This part fixes a camera's four rubber dampers to the flat belly of a small drone, 100,000 a year. With the belly's centre as datum, a 3 mm spigot stands 3.5 mm down at the centre, 1.7 mm screws go up into the belly 18.5 mm to the left and right, and a cable hatch of 6.4 x 7 mm, centred 6.5 mm ahead and 19 mm to one side, must stay open. The dampers are centred 20.5 mm ahead or behind and 20.5 mm to either side; each has a 6 mm neck with a groove for 1.2 mm of plate, whose lower face is 3.5 mm below the belly, and a button 10.6 mm wide and 1.6 thick above it. Camera and mount pull with 0.5 N at full thrust.

Four points on a 41 mm square, joined with little weight, make an X. I mould it in glass-filled PA6, which keeps 1.2 mm arms stiff enough not to add their own wobble to the dampers.

Each arm is 6 mm wide and ends in an eye of 11.4 mm with a 6 mm hole. A rib 0.9 mm high runs along its upper face and stops short of the eye, where the damper's button needs the room.

The plate hangs 2.3 mm below the belly, so the 1.6 mm buttons clear it by 0.7. Two posts round the screws set this gap, and two thinner feet, 11 mm ahead and behind, stop the plate from rocking on the line of the screws. A 3.2 mm hole takes the spigot. The arms run diagonally and pass the cable hatch. Two slots open the middle.

The model, in CadQuery:

```python
"""Upper plate. The origin lies 27.5 mm above the belly's centre; z points up and the drone's nose to -x."""

import math
import cadquery as cq

DRAFT = 1
CLEAR_D = 1.9
ARM_ANGLES = (135, 45, -45, -135)
BELLY_Z = -27.5
DAMPER_XY = 20.5
DAMPER_Z = -34.8
DAMPER_H = 7.6
DAMPER_NECK = 6
DAMPERS = [(x, y) for x in (-DAMPER_XY, DAMPER_XY) for y in (-DAMPER_XY, DAMPER_XY)]
PLATE_T, EYE_D, SPOKE_W, SPOKE_RIB = 1.2, 11.4, 6, 0.9
UPPER_PLATE_Z = DAMPER_Z + DAMPER_H / 2
MOUNT_SCREWS, SPIGOT_D = [(0, 18.5), (0, -18.5)], 3


def tan(angle):
    return math.tan(math.radians(angle))


def peg(at, root, tip, d, draft=DRAFT):
    """A drafted boss along z, d across at its tip."""
    height = tip - root
    return cq.Workplane(obj=cq.Solid.makeCone(d / 2 + height * tan(draft), d / 2, height, cq.Vector(*at, root)))


def rib(xs, ys, root, tip, draft=DRAFT):
    """A drafted wall along z that spans xs and ys at its tip."""
    length, width = xs[1] - xs[0], ys[1] - ys[0]
    grow = 2 * (tip - root) * tan(draft)
    return (
        cq.Workplane("XY", origin=(sum(xs) / 2, sum(ys) / 2, root))
        .rect(length + grow, width + grow)
        .workplane(offset=tip - root)
        .rect(length, width)
        .loft(ruled=True)
    )


def level():
    """A fresh workplane on the plate's lower face."""
    return cq.Workplane("XY", origin=(0, 0, UPPER_PLATE_Z))


def spider():
    """A plate with four arms, each ending in an eye for a damper."""
    body = level().rect(26, 24).extrude(PLATE_T)
    for angle in (45, -45):
        arm = level().rect(2 * math.sqrt(2) * DAMPER_XY, SPOKE_W).extrude(PLATE_T)
        body = body.union(arm.rotate((0, 0, 0), (0, 0, 1), angle))
    return (
        body
        .union(level().pushPoints(DAMPERS).circle(EYE_D / 2).extrude(PLATE_T))
        .cut(level().pushPoints(DAMPERS).circle(DAMPER_NECK / 2).extrude(PLATE_T))
    )


plate = spider()

# They thicken the arms as far as the eyes, on the plate's upper face.
face = UPPER_PLATE_Z + PLATE_T
spoke_rib = rib(
    (12.5, math.sqrt(2) * DAMPER_XY - EYE_D / 2),
    (0.1 - SPOKE_W / 2, SPOKE_W / 2 - 0.1),
    face - 0.3,
    face + SPOKE_RIB,
)
for angle in ARM_ANGLES:
    plate = plate.union(spoke_rib.rotate((0, 0, 0), (0, 0, 1), angle))

plate = plate.union(level().slot2D(2 * MOUNT_SCREWS[0][1] + 5.6, 5.6, 90).extrude(PLATE_T))
for at in MOUNT_SCREWS:
    plate = plate.union(peg(at, UPPER_PLATE_Z, BELLY_Z, 4.2))
for x in (-11, 11):  # feet that steady it on the belly
    plate = plate.union(peg((x, 0), UPPER_PLATE_Z, BELLY_Z, 2))

for y in (-6, 6):
    plate = plate.cut(level().center(0, y).rect(9, 5).extrude(PLATE_T).edges("|Z").fillet(2))
plate = plate.cut(level().circle((SPIGOT_D + 0.2) / 2).extrude(BELLY_Z - UPPER_PLATE_Z))
plate = plate.cut(level().pushPoints(MOUNT_SCREWS).circle(CLEAR_D / 2).extrude(BELLY_Z - UPPER_PLATE_Z))

result = plate
```
